- Sits in a robot's knee and gives both bearings' outer rings a shoulder to stand against.
- The shin's bore is 36.96 mm and runs straight through, so that it can be machined in one pass.
- Datum: middle of the knee, on its axis. The outer rings' inner faces lie 11.7 mm to either side.
- A 3 mm dowel comes in through the shin from behind, square to the axis at the middle, and ends 15 mm from the axis.
- A 25 mm sleeve turns inside.
- Axial push from a bearing: up to about 4 kN.
- Greased and sealed space.
- 100 a year; never taken out again.

This ring only has to stay put and take a push along its axis, so 6061 is enough. It is turned in two chuckings, and the dowel's hole is drilled in a jig.

It is 23.4 mm long, which sets the distance between the bearings. The outside is 36.92 mm: 0.04 mm under the bore, room for a film of adhesive. The dowel backs up the bond; its hole is 3.1 mm, so the pin doesn't push the ring off centre.

A 33 mm bore leaves a wall of about 2 mm and 4 mm of air round the turning sleeve. Inside the 0.5 mm outer chamfers each end face keeps π/4 × (35.9² − 33²) = 157 mm², so 4 kN presses with about 25 MPa.

The part in build123d (millimetres):

```python
"""Knee spacer. Pinned and bonded in the shin's through bore, it is the shoulder of both knee bearings."""

from build123d import *

LEFT = 1
TIGHT = 0.02
GLUE = 0.04
LEAD = 0.5
KNEE_HALF = 24
KNEE_BEARING = (37, 12)
KNEE_SEAL = 0.3
KNEE_INSIDE = KNEE_HALF - KNEE_SEAL - KNEE_BEARING[1]  # the bearings' inner faces
KNEE_HEAD = 23
KNEE_BORE = KNEE_BEARING[0] - 2 * TIGHT
BEHIND = (0, 1, 0)
CUT = Mode.SUBTRACT


def spin(*corners, mode=Mode.ADD):
    """Revolves a half section of (diameter, z) or (diameter, z, chamfer) about z."""
    revolve(half_section(corners), Axis.Z, mode=mode)


def chamfered(corners):
    """A half section's points as (diameter, z), with each chamfer cut."""
    spots, points = [Vector(c[0] / 2, c[1]) for c in corners], []
    for k, (corner, here) in enumerate(zip(corners, spots)):
        neighbours = spots[k - 1], spots[(k + 1) % len(spots)]
        points += [here + (other - here).normalized() * corner[2] for other in neighbours] if len(corner) > 2 else [here]
    return [(round(2 * p.X, 6), round(p.Y, 6)) for p in points]


def half_section(corners):
    return Face(Wire.make_polygon([(d / 2, 0, z) for d, z in chamfered(corners)]))


def peg(place, diameter, start, end):
    """A cylinder along the z axis of a place."""
    return Solid.make_cylinder(diameter / 2, end - start, Plane(place * Pos(0, 0, start)))


def facing(point, normal, across=None, side=LEFT):
    """The place at a point whose z axis is the normal; mirrored for the right side."""
    flip = lambda v: (side * v[0], v[1], v[2])
    across = across or ((0, 0, 1) if abs(normal[2]) < 0.9 else (1, 0, 0))
    return Plane(flip(point), x_dir=flip(across), z_dir=flip(normal)).location


def cut(*tools):
    add([solid for tool in tools for solid in (tool if isinstance(tool, list) else [tool])], mode=CUT)


SPACER_HOLE = 3.1


def knee_spacer_section():
    outside, half = KNEE_BORE - GLUE, KNEE_INSIDE
    return [(KNEE_BEARING[0] - 4, half), (outside, half, LEAD), (outside, -half, LEAD), (KNEE_BEARING[0] - 4, -half)]


with BuildPart() as spacer:
    spin(*knee_spacer_section())
    cut(peg(facing((0, 0, 0), BEHIND), SPACER_HOLE, 0, KNEE_HEAD))

result = spacer.part
```
